An operator's screen hangs on a 900 mm swing arm. At each end of the arm this piece joins it to a vertical hollow pivot pin.

Datum: pin axis, z = 0 on the underside, arm toward +x.

- Pin: spigot 34 mm in diameter and 12 long, entering from below and welded; bore 26 for cables.
- Arm: tube 40 wide, 56 high, wall 3, its axis at z = 31, butt welded to a face at x = 35.
- Cables up to 6 mm thick turn from pin to arm, and must stay reachable.
- A lid on top at z = 65, held by two M4 at (29, 29) and (-29, -29).
- End stop: the part below has a fixed segment between radii 27 and 34.5, from z = -8 to -1. It leaves room for a stop 30° wide, opposite the arm.
- Worst load: 250 N sideways at the far end, against the stop.
- 24 a year.

Against the stop, 250 N at 900 mm make 225 N m. At the stop's mean radius of 30.75 mm that is 7.3 kN. The two stops overlap by 7.5 x 6 mm, so they press with about 160 N/mm². S355 takes that, and it welds well to pin and arm.

The piece is milled from a 70 mm square block, with the stop left standing 7 mm proud of the underside so that no weld or screw has to hold it on. A pocket 52 mm square opens the top and leaves 9 mm walls. Through it the welder reaches the pin, and later the fitter reaches the cables.

The floor is 14 mm thick. The 12 mm spigot ends 2 mm below its surface, which leaves a recess for the weld. A 24 mm hole at z = 37 leads the cables into the arm, inside its tube wall. The lid's threads sit in two opposite corners, where the pocket's 12 mm radius leaves the most metal.

CAD program (build123d, mm):

```python
"""Elbow."""

import math
from build123d import *

UP = (0, 0, 1)
DOWN = (0, 0, -1)
NX = (-1, 0, 0)


def pair(half, middle=0):
    return (middle - half, middle + half)


def polar(radius, angle, z=0):
    return (radius * math.cos(math.radians(angle)), radius * math.sin(math.radians(angle)), z)


def moved(points, x=0, y=0, z=0):
    return [(a + x, b + y, c + z) for a, b, c in points]


JOINT = 70
COLLAR_T = 8
ELBOW_H = 65
PIN_SPIGOT = (34, 12)
ARM_Z = 31
STOP_RADII, STOP_H, STOP_ANGLE = (27, 34.5), COLLAR_T - 1, 30
CAP_SCREWS = [(29, 29, 0), (-29, -29, 0)]


def rounds(points, way, d, length, mode=Mode.ADD):
    """Cylinders that start at the points and run along the way."""
    with Locations(*[Location(Plane(p, z_dir=way)) for p in points]):
        Cylinder(d / 2, length, align=(Align.CENTER, Align.CENTER, Align.MIN), mode=mode)


def holes(points, way, d, depth):
    """Plain holes; a thread is drawn at its major diameter."""
    rounds(points, way, d, depth, Mode.SUBTRACT)


def outline(points, plane=Plane.XY):
    with BuildSketch(plane) as sketch:
        Polygon(*points, align=None)
    return sketch.sketch


def slab(w, d, zs, corner, at=(0, 0), mode=Mode.ADD):
    """A rectangle with round corners, between two z."""
    with BuildSketch(Plane.XY.offset(zs[0])) as sketch:
        with Locations(at):
            RectangleRounded(w, d, corner)
    extrude(sketch.sketch, zs[1] - zs[0], dir=UP, mode=mode)


def sector(radii, angles, zs, mode=Mode.ADD):
    """Part of a ring about z."""
    start, end = sorted(angles)
    plane = Plane((0, 0, 0), x_dir=polar(1, start), z_dir=polar(1, start - 90))
    revolve(outline([(radii[0], zs[0]), (radii[1], zs[0]), (radii[1], zs[1]), (radii[0], zs[1])], plane), Axis.Z, end - start, mode=mode)


with BuildPart() as part:
    slab(JOINT, JOINT, (0, ELBOW_H), 6)
    sector(STOP_RADII, pair(STOP_ANGLE / 2, 180), (-STOP_H, 0))
    slab(52, 52, (PIN_SPIGOT[1] + 2, ELBOW_H), 12, mode=Mode.SUBTRACT)
    holes([(0, 0, 0)], UP, PIN_SPIGOT[0] + 0.1, PIN_SPIGOT[1] + 2)
    holes([(JOINT / 2, 0, ARM_Z + 6)], NX, 24, 12)
    holes(moved(CAP_SCREWS, z=ELBOW_H), DOWN, 4, 11)

result = part.part
```
